People will open and shut a 3 inch valve with this wheel, often in gloves. Normal work takes 18 N m, and the hand should need no more than 250 N. A hard pull of 400 N must not break it.

It fits over a bronze sleeve, 39.92 mm across, which ends 27 mm above the wheel's underside. That underside is the datum; it runs on a thrust washer with 0.5 mm of end play. The sleeve has two cross grooves for 8 × 50 mm spring pins, 14 mm up and 20 mm each side of the axis, half of each pin in the sleeve. A 25.4 mm stem rises through the middle, from 30.5 mm up when shut to 107.5 mm when open, and should be easy to see.

Keep within 120 mm of the axis and below the open stem's top. Some stand outdoors. Yearly quantity: 1,500.

At 250 N the hand must pull at 72 mm radius or more. A 203 mm wheel with a 17 mm round rim puts it at 93 mm, so 18 N m takes about 190 N.

Cast iron, sand cast and painted, suits a shape that is all curves and carries little stress. The wheel is a dish with three windows, which leave three spokes that narrow toward the rim. Their edges are rounded for the hand and the mould.

The dish lifts the rim's centre to 53 mm, which gives gloved fingers room below. The shut stem stays inside the dish, and the open one stands about 46 mm above the rim.

The hub is about 56 mm across and 27 mm high, level with the sleeve. Its bore is 40 mm. The pin holes are drilled in a jig and leave 4 mm of iron outside the pins. The underside is faced, as it runs on the washer.

CAD program (CadQuery, mm):

```python
"""Handwheel."""

import math

import cadquery as cq

STOCK = 2
SLEEVE_R = 20
WHEEL_R, RIM_R, RIM_Z = 203 / 2, 8.5, 53
WHEEL_HUB_R, WHEEL_HUB_H, WHEEL_SIDE, DISH_BELLY = 28, 27, 30, (55, 15)
SPOKE_ROOT, SPOKE_TIP, SPOKE_EDGE, ROOT_BLEND, TIP_BLEND = 15, 6, 3.5, 40, 14
PIN_D, PIN_L, PIN_Y, PIN_Z = 8, 50, SLEEVE_R, 14  # half in the hub and half in the sleeve
PROFILE = cq.Plane(origin=(0, 0, 0), xDir=(-1, 0, 0), normal=(0, 1, 0))  # radius along x, height along y


def window_sketch(rim):
    """The opening between two spokes, with blended corners."""
    c, s = math.cos(math.radians(60)), math.sin(math.radians(60))
    # the side of the spoke at 60 degrees, from the wheel's centre to the rim
    x0, y0 = SPOKE_ROOT * s, -SPOKE_ROOT * c
    x1, y1 = rim * c + SPOKE_TIP * s, rim * s - SPOKE_TIP * c
    root_y = y0 + (y1 - y0) * (WHEEL_SIDE - x0) / (x1 - x0)
    outline = [(WHEEL_SIDE, -root_y), (x1, -y1), (rim, -y1), (rim, y1), (x1, y1), (WHEEL_SIDE, root_y), (WHEEL_SIDE, -root_y)]
    return (
        cq.Sketch()
        .circle(rim - 3)
        .polygon(outline, mode="i")
        .clean()
        .vertices("<X")
        .fillet(ROOT_BLEND)
        .reset()
        .vertices(">Y or <Y")
        .fillet(TIP_BLEND)
        .reset()
    )


def wheel_casting():
    """With stock under the hub. A dish with three windows, inside a round rim."""
    rim = WHEEL_R - RIM_R
    dish = (
        cq.Workplane(PROFILE)
        .moveTo(SLEEVE_R, 1)
        .threePointArc(DISH_BELLY, (rim + 4, RIM_Z - 2))
        .lineTo(rim + 4, RIM_Z + 6)
        .lineTo(SLEEVE_R, WHEEL_HUB_H - 6)
        .close()
        .revolve(360, (0, 0), (0, 1))
    )
    opening = (
        cq.Workplane("XY", origin=(0, 0, -5))
        .placeSketch(window_sketch(rim))
        .extrude(RIM_Z + 2 * RIM_R, taper=2)
    )
    for angle in (0, 120, 240):
        dish = dish.cut(opening.rotate((0, 0, 0), (0, 0, 1), angle))

    # the windows' edges on the top and the belly of the dish
    top_and_belly = sorted(dish.faces().vals(), key=lambda f: f.Area())[-2:]
    edges = [e for f in top_and_belly for w in f.innerWires() for e in w.Edges()]
    dish = dish.newObject(edges).fillet(SPOKE_EDGE)

    hub_and_rim = (
        cq.Workplane(PROFILE)
        .polyline([
            (0, -STOCK), (WHEEL_HUB_R - 0.5, -STOCK), (WHEEL_HUB_R, 10), (WHEEL_HUB_R + 1, WHEEL_HUB_H - 2),
            (WHEEL_HUB_R + 1, WHEEL_HUB_H), (0, WHEEL_HUB_H),
        ])
        .close()
        .moveTo(rim, RIM_Z)
        .circle(RIM_R)
        .revolve(360, (0, 0), (0, 1))
    )
    return dish.union(hub_and_rim)


stock = cq.Workplane("XY").rect(3 * WHEEL_R, 3 * WHEEL_R).extrude(-10 * STOCK)
bore = cq.Workplane("XY").circle(SLEEVE_R).extrude(2 * RIM_Z)
pins = (
    cq.Workplane("YZ", origin=(WHEEL_SIDE - PIN_L / 2 - 2, 0, 0))
    .pushPoints([(PIN_Y, PIN_Z), (-PIN_Y, PIN_Z)])
    .circle(PIN_D / 2)
    .extrude(1.5 * PIN_L, both=True)
)

result = wheel_casting().cut(stock).cut(bore).cut(pins)
```
